A sliding steel door shuts the front of an arc-welding enclosure. Shut, its trailing edge stops short of the fixed front panel, and arc light would come through. This piece travels with the door and covers the gap.

Distances forward are from the fixed panel's front face:
- Shut, the panel's edge lies 55 mm beyond the door's edge.
- Screw heads on the panel stand 2.2 mm proud and must be passed.
- The door has a side flange of 1.5 mm steel, 1,084 mm tall, its free edge 24 mm forward. It is flat up to 46 mm, where the door's front bend begins.
- Door bearings above and below leave 1,094 mm of height.
- Open, the nearest obstacle is 91 mm beyond the door's edge.
- No load but knocks; spatter and heat from the arc.
- 12 a year.

The gap is long and straight, so a single bent strip of 1.5 mm DC01 covers it, laser cut and folded once.

Its flat is 64 mm wide, which laps the fixed panel by 9 mm when the door is shut and leaves 27 mm free when it is open. The flat runs 4.5 mm in front of the panel and so passes the screw heads with 2.3 mm to spare. Closer would darken the gap better, but a door on long rails wanders a little.

The other leg is 40 mm deep and lies against the outside of the door's side flange. They overlap by 20.5 mm, enough for a row of spot welds, and the leg ends 1.5 mm short of the door's bend, so it lies flat. I make the strip 1,084 mm tall, as the flange is, which keeps 5 mm from the bearings at each end.

CAD program (CadQuery, mm):

```python
"""Door lap strip. Laps the fixed panel when the door is shut

x = 0 is the door's edge, and the flat runs from it to -x; y runs up from the strip's lower end;
z runs forward from the flat's rear face, which lies 4.5 in front of the fixed panel's front face.
DOOR_Y and LAP_Y count from the front of the frame, 1.5 behind that panel face, and are negative forward;
DOOR_SIDE_Z counts up from the floor.
"""

import cadquery as cq

SHEET = 1.5
DOOR_Y = -49
DOOR_SIDE_Z = (602, 1686)  # the side flanges stop short of the carriages
LAP_W = 64
LAP_Y = -6

height = DOOR_SIDE_Z[1] - DOOR_SIDE_Z[0]
flange = LAP_Y - DOOR_Y - 3

result = (
    cq.Workplane("XZ")
    .moveTo(-LAP_W, 0)
    .lineTo(-2 * SHEET, 0)
    .tangentArcPoint((0, 2 * SHEET), relative=False)
    .lineTo(0, flange)
    .lineTo(-SHEET, flange)
    .lineTo(-SHEET, 2 * SHEET)
    .tangentArcPoint((-2 * SHEET, SHEET), relative=False)
    .lineTo(-LAP_W, SHEET)
    .close()
    .extrude(-height)
)
```
